In the nose of our UAV a camera head of up to 3 kg hangs from four rubber dampers. Design the piece between dampers and head.

Datum: the head's pan axis, x aft. The dampers, 15 across with M4 threads on top, stand at x −30 and x 48, each 66 to the left and right. The head comes up from below. Its flange is 112 across and has four M4 threads on a 100 circle, at 60, 120, 240 and 300 degrees from the x axis. A cap of 84 diameter on top of it, with the slip ring, must pass upward, so that the head can be taken off downward complete. The gimbal's controller, 40 long and 46 wide, lies flat on top, with its middle at x 63.

The hardest landing gives 6 g, or about 180 N, with a quarter of that forward as well. A landing with more drag gives 3 g, or 90 N, with 72 N forward. The head's centre of mass lies about 125 below the top of its flange. 24 a year.

All the mounting faces lie in one plane, so a flat plate does the job: 3 mm 6061-T6, laser-cut, with no bend.

A central hole of 85 lets the 84 cap pass, and 5 mm of metal remain between it and the flange's screw holes. Those four holes and the four for the dampers are 4.5, clearance for M4.

The front dampers are nearer to the pan axis, so of 180 N straight down each carries 55 N and each rear one 35 N. From the nearest flange screw to a front damper is 23 mm, which bends a strip some 22 wide: 55 × 23 / 33 = 38 MPa, far below the alloy's yield of about 270. The forward pull relieves the front dampers and loads the rear ones, most of all at 3 g: 72 × 125 / 78 / 2 = 58 N on top of 17 N, so 75 N each. They stand 32 mm from the nearest flange screw, on a strip no narrower: 75 × 32 / 33 = 73 MPa, which is also far below the yield.

The outline is 134 long and 148 wide. It keeps 8 mm of metal beyond the damper centres and narrows to the rear, where it carries the controller. Three windows take out about 16 g.

The model, in FreeCAD:

```python
"""Gimbal plate."""

import math
import FreeCAD as App
import Part
from FreeCAD import Vector

SIDES = (1, -1)  # right, left
GIMBAL_AT = (155, 0, 264)
GIMBAL_PLATE_T = 3
PAN_CAP_D = 84
CONTROLLER_X = 63
COLLAR_PCD = 100
DAMPERS = [(GIMBAL_AT[0] + x, s * 66) for x in (-30, 48) for s in SIDES]


def outline(corners):
    """A face through rounded corners (u, v, radius), counterclockwise."""
    points = [Vector(u, v, 0) for u, v, _ in corners]
    arcs = []
    for i, (_, _, radius) in enumerate(corners):
        p = points[i]
        back = (points[i - 1] - p).normalize()
        ahead = (points[(i + 1) % len(points)] - p).normalize()
        half = back.getAngle(ahead) / 2
        reach = radius / math.tan(half)
        middle = p + (back + ahead).normalize() * (radius / math.sin(half) - radius)
        arcs.append((p + back * reach, middle, p + ahead * reach))
    edges = []
    for i, arc in enumerate(arcs):
        edges.append(Part.LineSegment(arcs[i - 1][2], arc[0]).toShape())
        edges.append(Part.Arc(*arc).toShape())
    return Part.Face(Part.Wire(edges))


def oblong(u0, u1, v0, v1, radius):
    return outline([(u0, v0, radius), (u1, v0, radius), (u1, v1, radius), (u0, v1, radius)])


def circle_of(count, pcd, first=45):
    return [(pcd / 2 * math.cos(a), pcd / 2 * math.sin(a)) for a in (math.radians(first + 360 * k / count) for k in range(count))]


def plate(face, thickness, holes=(), windows=()):
    """A flat piece on z = 0: its outline, holes (u, v, diameter) and windows."""
    up = Vector(0, 0, thickness)
    cutters = [Part.makeCylinder(d / 2, thickness, Vector(u, v, 0)) for u, v, d in holes]
    cutters += [window.extrude(up) for window in windows]
    return face.extrude(up).cut(cutters)


COLLAR_SCREWS = circle_of(2, COLLAR_PCD, 60) + circle_of(2, COLLAR_PCD, 120)  # the flange's screws; a straight key reaches them from above

x0, x1, end = DAMPERS[0][0] - GIMBAL_AT[0], DAMPERS[-1][0] - GIMBAL_AT[0], CONTROLLER_X + 21
right = [(end, 25, 6), (x1 + 8, 74, 6), (x0 - 8, 74, 6), (-50, 30, 20)]
holes = [(0, 0, PAN_CAP_D + 1), *[(*p, 4.5) for p in COLLAR_SCREWS], *[(x - GIMBAL_AT[0], y, 4.5) for x, y in DAMPERS]]
windows = [*[oblong(-16, 34, s * 60 - 7, s * 60 + 7, 6) for s in SIDES], oblong(52, end - 8, -14, 14, 6)]

result = plate(outline(right + [(x, -y, r) for x, y, r in reversed(right)]), GIMBAL_PLATE_T, holes, windows)
Part.show(result)
```
